Shut-off disc for a 32 mm globe valve carrying water, oil, air and steam at up to 16 bar and 175 °C. Heights are from its sealing face.

- Seat: a flat, unhardened stainless ring, 32 mm inside and 35 outside. The faces must not grind on each other as the valve shuts.
- Stem: a rotating foot, 15.7 mm across and crowned to R30, pushes at height 7. It has a groove with a 10 mm core between heights 12 and 16, by which the disc is to be lifted.
- Room: a 46 mm chamber through which the fluid must pass round the disc; a collar on the stem starts at height 28.
- Push 4 kN, 14 kN at worst. Lift 1.6 kN if pressure is trapped above.
- It must come off the stem for repair.
- Yearly need: 5,000.

To seal without grinding, the disc has to stop turning when it touches, while the stem turns on. So it hangs loosely on the foot. The socket is 16 mm across, which gives 0.3 mm of play, and its floor is flat under the crown, so the disc can also rock level with the seat.

It is 13% chromium steel, turned from bar, hardened, and ground flat on its face. The rim is 37 mm across. That covers the 35 mm seat despite the play and leaves 4.5 mm to the chamber wall.

Two 3 mm holes run right through the 26 mm boss at height 14, 13.6 mm apart. Spring pins in them pass either side of the stem's groove, 0.3 mm clear of its core, and can be punched out. With 0.6 mm walls the pins have four shear areas of 4.5 mm², so 1.6 kN gives about 90 MPa. They carry nothing on closing. The holes are drilled while the boss is solid, before the socket is bored.

The part in FreeCAD (millimetres):

```python
"""Disc."""

import FreeCAD as App
import Part
from FreeCAD import Vector

EDGE = 1
DISC_D, DISC_T, DISC_BOSS_D, DISC_H = 37, 6, 26, 21
SOCKET_D, SOCKET_Z, SOCKET_CORNER = 16, 7, 0.8
PIN_D = 3
PIN_Z = 14
PIN_PITCH = 13.6
PINS = [(side * PIN_PITCH / 2, PIN_Z) for side in (-1, 1)]


def disc_outline():
    """Radius and z along the outside of the disc, from its underside up."""
    rim, boss = DISC_D / 2, DISC_BOSS_D / 2
    return [(rim - EDGE / 2, 0), (rim, EDGE / 2), (rim, DISC_T), (boss, DISC_T + 3), (boss, DISC_H - EDGE), (boss - EDGE, DISC_H)]


socket = Part.makeCylinder(SOCKET_D / 2, DISC_H - SOCKET_Z, Vector(0, 0, SOCKET_Z))
socket = socket.makeFillet(
    SOCKET_CORNER,
    [e for e in socket.Edges if e.BoundBox.ZMax < SOCKET_Z + SOCKET_CORNER],
)
pins = [
    Part.makeCylinder(PIN_D / 2, 2 * DISC_D, Vector(-DISC_D, y, z), Vector(1, 0, 0))
    for y, z in PINS
]

profile = [(0, 0), *disc_outline(), (0, DISC_H), (0, 0)]
disc = Part.Face(Part.makePolygon([Vector(r, 0, z) for r, z in profile]))
disc = disc.revolve(Vector(0, 0, 0), Vector(0, 0, 1), 360)
disc = disc.cut(socket)
for pin in pins:
    disc = disc.cut(pin)

result = disc.removeSplitter()
Part.show(result)
```
